An optical encoder on a motor's tail needs a body that holds two bearings, 19 mm across, 5 mm wide and 0.6 mm apart, and the detector; z = 0 is the plane where its dust ring seats, and the motor lies toward +z. The code disc's lines turn at z = -0.4 and must be 0.3 mm from a 0.9 mm chip on a 0.8 mm board, 12 mm wide, from radius 10.6 outward at 150 degrees, whose header pins stand out 0.8 mm toward the motor at radius 20.5; the ring's four M2 screws are at radius 19.6 (45, 120, 180 and 255 degrees). A 0.3 mm spring plate fixes the body at z = 5.7 by M2 screws at radius 14 (90, 210 and 330 degrees), with free arms at radius 21 and fixed screws with 4.7 mm heads there at the same angles, which must be reached from behind and allow 5 degrees of turning; the brake is at z = 12, its plug and two wires lie round the axis from z = 8.3 on and outside radius 12.2, all other wires stay outside radius 23.6, it gets 90 °C warm, and 20,000 are made yearly.

The body has a flange, a raised pad and a boss, each smaller than the last, so it draws easily from a die. A380 is cast, faced, and bored from the boss end, so both bearings share one seat and line up.

The seat is 19.02 mm, a sliding fit for bonding the outer rings, with a 0.8 mm lip as the stop. The boss ends at z = 11.4, clear of the brake, and at 22.6 mm across it stays inside the brake's plug and wires.

Board, chip and reading gap add up to 2.0 mm from the lines, so the detector's pocket is milled 1.6 mm deep. That leaves 2.4 mm of the 4 mm flange. A notch 8 mm wide, from radius 18 outward, makes room for the header's pins.

The pad is 33 mm across and 1.7 mm high. It carries the spring plate and keeps the flange away from its arms. Three notches, 9 mm wide, let a driver reach the fixed screws; at 5 degrees a screw moves 1.8 mm sideways, and its head still clears. The flange is 46 mm across, inside all wires but the brake's, and those start at z = 8.3, beyond the pad's end at 5.7.

The part in build123d (millimetres):

```python
"""Encoder housing."""

import math
from functools import cache
from build123d import *

CORE_DRAFT = 2
STOCK = 0.5                     # left on castings for machining
LEAD_IN = 0.3
ENCODER_BEARING = (10, 19, 5)
SPACER_AT = 90
TETHER_RING = (23.4, 33)
TETHER_SCREW_R = 14
ENCODER_D, ENCODER_FLANGE_T, ENCODER_PAD_T = 46, 4, 1.7
ENCODER_BOSS_D, ENCODER_LIP_D, ENCODER_LIP_T = 22.6, 17, 0.8
ENCODER_PLAY = 0.02
ENCODER_SHIM_T = 0.6
ENCODER_NOTCH_W, ENCODER_NOTCH_R = 9, 17.2
OPTICS_AT = 150
DETECTOR_FROM = 10.6
DETECTOR_W = 12
DETECTOR_SINK = 1.6
POCKET_PLAY, POCKET_CORNER = 0.2, 2.2
HEADER_R = 20.5
RING_SCREW_R, RING_SCREW_AT = 19.6, (45, 120, 180, 255)
ENCODER_L = ENCODER_LIP_T + 2 * ENCODER_BEARING[2] + ENCODER_SHIM_T


def polar(r, angle):
    return r * math.cos(math.radians(angle)), r * math.sin(math.radians(angle))


def half_section(*points):
    """Sketch of (radius, z) points, to be revolved about z; a third number rounds that corner."""
    with BuildSketch(Plane.XZ) as section:
        Polygon(*[p[:2] for p in points], align=None)
        for r, z, corner in (p for p in points if len(p) == 3):
            fillet(section.vertices().sort_by_distance((r, z, 0))[0], corner)
    return section.sketch


ENCODER_SEAT_R = (ENCODER_BEARING[1] + ENCODER_PLAY) / 2
ENCODER_SEAT = [(ENCODER_SEAT_R + LEAD_IN, ENCODER_L), (ENCODER_SEAT_R, ENCODER_L - LEAD_IN), (ENCODER_SEAT_R, ENCODER_LIP_T),
                (ENCODER_LIP_D / 2, ENCODER_LIP_T), (ENCODER_LIP_D / 2, 0)]
RING_SCREWS = [polar(RING_SCREW_R, at) for at in RING_SCREW_AT]


@cache
def encoder_casting():
    """Its rear face, toward the code disc, is at z = -0.5 as cast, and is machined to z = 0."""
    with BuildPart() as casting:
        with BuildSketch(Plane.XY.offset(-STOCK)) as flange:
            Circle(ENCODER_D / 2)
            with PolarLocations(ENCODER_NOTCH_R, 3, SPACER_AT):
                RectangleRounded(ENCODER_D / 2, ENCODER_NOTCH_W, 2, align=(Align.MIN, Align.CENTER), mode=Mode.SUBTRACT)
            with PolarLocations(HEADER_R - 2.5, 1, OPTICS_AT):
                RectangleRounded(ENCODER_D / 2, 8, 1, align=(Align.MIN, Align.CENTER), mode=Mode.SUBTRACT)
        extrude(amount=ENCODER_FLANGE_T + STOCK, taper=CORE_DRAFT)
        with BuildSketch(Plane.XY.offset(ENCODER_FLANGE_T)):
            Circle(TETHER_RING[1] / 2)
        extrude(amount=ENCODER_PAD_T, taper=CORE_DRAFT)
        with BuildSketch(Plane.XY.offset(ENCODER_FLANGE_T + ENCODER_PAD_T)):
            Circle(ENCODER_BOSS_D / 2)
        extrude(amount=ENCODER_L - ENCODER_FLANGE_T - ENCODER_PAD_T, taper=CORE_DRAFT)
        seat, lip = ENCODER_BEARING[1] / 2 - 0.3, ENCODER_LIP_D / 2 - 0.3
        floor = ENCODER_LIP_T + STOCK
        revolve(half_section((0, -STOCK), (lip - 0.1, -STOCK), (lip, floor), (seat - 0.4, floor), (seat, ENCODER_L), (0, ENCODER_L)), Axis.Z, mode=Mode.SUBTRACT)
    return casting.part


with BuildPart() as housing:
    add(encoder_casting())
    revolve(half_section((0, -1), (ENCODER_D, -1), (ENCODER_D, 0), *ENCODER_SEAT[::-1], (0, ENCODER_L)), Axis.Z, mode=Mode.SUBTRACT)
    with BuildSketch():
        with PolarLocations(DETECTOR_FROM - POCKET_PLAY, 1, OPTICS_AT):
            RectangleRounded(ENCODER_D, DETECTOR_W + 2 * POCKET_PLAY, POCKET_CORNER, align=(Align.MIN, Align.CENTER))
    extrude(amount=DETECTOR_SINK, mode=Mode.SUBTRACT)
    with PolarLocations(TETHER_SCREW_R, 3, SPACER_AT), Locations((0, 0, ENCODER_L)):
        Hole(2 / 2)
    with Locations([(x, y, ENCODER_L) for x, y in RING_SCREWS]):
        Hole(2 / 2)

result = housing.part
```
